- Carries an upright surge arrester beside its supporting post, and insulates the arrester's foot from the post.
- Datum: the arrester's axis, at the bracket's underside; y runs back to the post.
- Arrester: a 49 mm metal foot stands on top, held by an M10 stud that passes down into a disconnector, 46 mm across, underneath.
- Post: a porcelain insulator 252 mm long, on a steel frame that is close to earth's voltage in service; its metal head is wired to nothing. M10 bolt at y = 93 mm. Its 64 mm head lies below, under a flat insulating tie 4 mm thick.
- The arrester's lowest shed reaches 51 mm from the axis, with its underside 27 mm above the foot's seat.
- Load: an estimated 3.6 kg at 93 mm, centred about 190 mm above the datum, so 35 N × 93 = 3.3 N m. Lorry transport adds 0.5 g sideways.
- Up to 36 kV, outdoor air, -25 to 40 C.
- Make 80 a year.

A metal arm would put the post's head at the voltage of the arrester's foot. Epoxy keeps them apart, with 93 - 23 - 32 = 38 mm along the underside between disconnector and post. That is far too short to hold 36 kV in damp air, or a lightning impulse, so the porcelain post must hold the full voltage by itself. Its 252 mm is less than the 320 mm of air usual for the 170 kV impulse of the 36 kV class, so that still needs a type test of the whole assembly. The bracket is cast under vacuum, since bubbles could discharge at these voltages; a simple mould suits 80 a year.

The floor is 12 mm thick and 104 mm wide. At the post's 11 mm hole, the floor alone has a modulus of about 2200 mm³, so 3.3 N m makes 1.5 MPa. On the lorry, 0.5 g along the arm adds 18 N × 190 mm = 3.4 N m, which makes 3 MPa in all; cast epoxy breaks at some 60 MPa.

A rim 22 mm high stiffens the arm between the two bolts. It stays about 5 mm under the arrester's lowest shed, and drops to 4 mm at the front. The rim is about 8 mm thick at the floor and 7 mm at the top, because both of its faces have 2° of draft to leave the mould. A 3 mm radius at its foot avoids a sharp inside corner, where brittle epoxy would start to crack.

CAD program (OpenSCAD, mm):

```openscad
// Arrester bracket. An insulating tray from the arrester, at the origin, back to its post; the rim is open toward the front.

$fn = 192;

CLEAR_10 = 11;
STACK_Y = 1288;
STACK_FIX = 340;
STACK_POST_Y = STACK_Y - STACK_FIX / 2;
ARRESTER_Y = 1025;
SADDLE_T = 12;
SADDLE_W = 104;
SADDLE_END = 45;
SADDLE_R = 36;
SADDLE_RIM = 22;
SADDLE_WALL = 8;
SADDLE_DRAFT = 2;
SADDLE_MOUTH = [-30, -12];  // where the rim rises, from the arrester's axis
FLOOR_R = 3;
MOUTH_R = 6;

span = STACK_POST_Y - ARRESTER_Y;
top = SADDLE_T + SADDLE_RIM;
eps = 0.01;

// Hull of a round child set at each corner of the plan.
module corners() {
    hull()
        for (x = [-1, 1] * (SADDLE_W / 2 - SADDLE_R),
             y = [SADDLE_R - SADDLE_END, span + SADDLE_END - SADDLE_R])
            translate([x, y, 0]) children();
}

module body() {
    corners()
        cylinder(h = top, r1 = SADDLE_R, r2 = SADDLE_R - top * tan(SADDLE_DRAFT));
}

// The tray's inside, drafted and with a fillet around its floor.
module cavity() {
    function wall_r(z) = SADDLE_R - SADDLE_WALL - (top - z) * tan(SADDLE_DRAFT);
    steps = 16;
    fillet_z = SADDLE_T + FLOOR_R;
    fillet_x = wall_r(fillet_z) - FLOOR_R / cos(SADDLE_DRAFT);
    arc = [for (i = [0 : steps])
        let (a = -90 + i * (90 - SADDLE_DRAFT) / steps)
        [fillet_x + FLOOR_R * cos(a), fillet_z + FLOOR_R * sin(a)]];
    corners()
        rotate_extrude()
            polygon(concat(
                [[0, SADDLE_T]],
                arc,
                [[wall_r(top + eps), top + eps], [0, top + eps]]
            ));
}

// The front opening; its outer corners lie well clear of the tray.
module mouth() {
    over = 20;
    low = SADDLE_T + 4;
    slope = (SADDLE_MOUTH[1] - SADDLE_MOUTH[0]) / (top - low);
    rotate([90, 0, 90])
        linear_extrude(2 * SADDLE_W, center = true)
            offset(r = MOUTH_R) offset(delta = -MOUTH_R)
                polygon([
                    [-SADDLE_END - over, low],
                    [SADDLE_MOUTH[0], low],
                    [SADDLE_MOUTH[1] + over * slope, top + over],
                    [-SADDLE_END - over, top + over]
                ]);
}

// Holes along z, reaching to both sides of each spot.
module holes(d, spots, reach = 8) {
    for (spot = spots)
        translate(spot) cylinder(h = 2 * reach, d = d, center = true);
}

difference() {
    body();
    cavity();
    mouth();
    holes(CLEAR_10, [[0, 0, SADDLE_T / 2], [0, span, SADDLE_T / 2]]);
}
```
